- Keeps two stacked lithium cells from knocking against the rear wall of a small drone's battery pack.
- The gap between the cells' rear ends and the wall is 3.1 mm.
- Each cell is 25.5 mm wide and 8.2 high; the pad must bear on both.
- On the wall, two guide ribs stand with their inner faces 10.5 mm each side of the centre line. A step stands 2.8 mm out from the wall, up to 3.8 mm above the pack's underside; the lower cell begins at 0.9 mm.
- Rough landings push the cells back with 1.5 N: 30 g at five times gravity.
- It is stuck to a cell with double-sided tape before the pack is closed. The lower cell is taped to the pack's floor, and the upper cell to the lower.
- The pack's wall is 0.9 mm thick and parts 10.4 mm above the underside. The upper half is lowered on to this rim and welded by ultrasound.
- 20,000 a year.

The pad only has to stay squeezed, so it is plain foam, die cut from sheet: cheap, with no mould, and ready to tape on.

I take 4 mm foam for the 3.1 mm gap. It is compressed by 0.9 mm, a little under a quarter, and so takes up the spread in the cells' length without pushing hard on their pouches. The lower cell has less room, though: it touches the step if it is more than 0.3 mm too long.

It is 20 mm wide, which leaves half a millimetre to each guide rib. A height of 9 mm lets it bridge the joint between the two cells and still stay clear of the step below. With tapes of 0.1 mm under and between the cells, it bears on 3.7 mm of the lower one and 5.2 mm of the upper. A pad that ended under the rim would meet little more than 1 mm of the upper cell, and less once the lower one swells. Corners of 1 mm radius suit the cutting die.

The pad lies from 5.5 to 14.5 mm above the pack's underside, so its upper 4.1 mm stands above the rim. As the cells are lowered into the open pack, the foam below that is tucked in behind the rim with a flat, blunt strip of plastic. Until the upper half is on, the foam above the rim springs out by up to 0.9 mm, the whole thickness of the wall, and can be caught in the weld and weaken it. It must be tucked in through the closing gap with the same strip, and the rim must be clear of foam before the pack is welded. A sharp or metal blade could pierce the pouch behind the foam and set the cell on fire.

On about 180 mm² the 1.5 N of a rough landing is only 8 kPa. Soft foam may still yield by more than 0.3 mm under it, so it is the tape under the lower cell that must keep that cell off the step. How much the foam relaxes over the years in a warm pack is still to be tested.

The part in CadQuery (millimetres):

```python
"""Foam pad. Origin: the middle of its face on the rear wall, 10 mm above the pack's underside; y points up, and z toward the cells."""

import cadquery as cq

FOAM_W = 20
FOAM_H = 9  # bears on both cells, and so stands above the pack's rim: tuck it in before the weld
FOAM_T = 4
FOAM_R = 1

pad = (
    cq.Workplane("XY")
    .rect(FOAM_W, FOAM_H)
    .extrude(FOAM_T)
    .edges("|Z")
    .fillet(FOAM_R)
)

result = pad
```
